- Job: clamp a spinning blade against its driving hub and keep the hub's bearings in.
- Datum: the blade's left face; outward is positive.
- The hub's spigot, 51.96 mm across, stands out to +11.65 mm. The bearings inside it, 42 mm across, end flush with it. The blade's plate may be up to 0.4 mm thin, which moves both outward.
- Six M6 places on a 68 mm circle: three screws arrive from the hub's side, and the three places between them are threaded in the hub.
- A fixed spacer has a 36 mm collar from +12.45 to +14.95 mm.
- A 12 mm lock pin passes parallel to the axis, 40 mm from it, midway between any two screws.
- The frame wall is at +22.15 mm.
- Up to 7,060 rpm; about 1 kN sideways from the bearings.
- Two a year.

It has to press on the blade and never on the bearings. The bore is therefore 12.05 mm deep, for a spigot of 11.65 mm: the 0.4 mm left over covers the thinnest plate.

Beyond that depth a 3 mm lip with a 37 mm bore holds the bearings in and clears the spacer's collar by 0.5 mm all round.

The flange is 82 mm across and 9 mm thick, which gives the M6 threads one and a half diameters. Three holes are threaded and three clear, to match the hub. Screw heads on the flange reach 15 mm, no further than the cap's own boss, and stay 7 mm from the wall.

Six scallops of 24 mm diameter let the lock pin past. They stop 0.5 mm short of the boss and leave a lobe round each screw. The face on the blade and the 52 mm seat are turned in one chucking in 6061-T6, then the mill cuts holes and scallops.

CAD program (OpenSCAD, mm):

```openscad
// Hub cap. Clamps the blade and keeps the bearings in.

$fn = 192;

HALF_INCH = 12.7;
CLEAR_M6 = 6.6;
LEAD_IN = 0.5;  // chamfer on bores, spigots and turned edges
BLADE_T = HALF_INCH;
SPIGOT_D = 52;
HUB_CIRCLE = 34;
HUB_CLOCK = 28.5;
BEARING_W = 12;
BEARINGS = 3;
STACK = BEARINGS * BEARING_W / 2;
LIP_D = 37;
CAP_D = 82;
CAP_T = 9;
CAP_BOSS = 57;
CAP_LIP = 3;
CAP_SCALLOP = 24;
END_PLAY = 0.4;  // under the cap, so that it clamps the thinnest plate
CAP_DEPTH = STACK + END_PLAY - BLADE_T / 2;
eps = 0.01;


module around(r, count, start) {
    for (k = [0 : count - 1])
        rotate([0, 0, start + 360 * k / count])
            translate([r, 0, 0])
                children();
}


module through(d) {
    translate([0, 0, -eps])
        cylinder(d = d, h = CAP_DEPTH + CAP_LIP + 2 * eps);
}


// Half a section, as (radius, height), to be revolved about z.
module hub_cap_section() {
    rim = CAP_D / 2;
    boss = CAP_BOSS / 2;
    bore = SPIGOT_D / 2;
    top = CAP_DEPTH + CAP_LIP;

    polygon([
        // The outside, up to its boss
        [rim - LEAD_IN, 0],
        [rim, LEAD_IN],
        [rim, CAP_T - LEAD_IN],
        [rim - LEAD_IN, CAP_T],
        [boss, CAP_T],
        [boss, top - LEAD_IN],
        [boss - LEAD_IN, top],
        // The bore, down to its face on the blade
        [LIP_D / 2, top],
        [LIP_D / 2, CAP_DEPTH],
        [bore, CAP_DEPTH],
        [bore, LEAD_IN],
        [bore + LEAD_IN, 0],
    ]);
}


module hub_cap() {
    difference() {
        rotate_extrude() hub_cap_section();
        around(HUB_CIRCLE, 3, HUB_CLOCK + 60) through(6);
        around(HUB_CIRCLE, 3, HUB_CLOCK) through(CLEAR_M6);
        around(CAP_D / 2, 6, HUB_CLOCK + 30) through(CAP_SCALLOP);
    }
}


hub_cap();
```
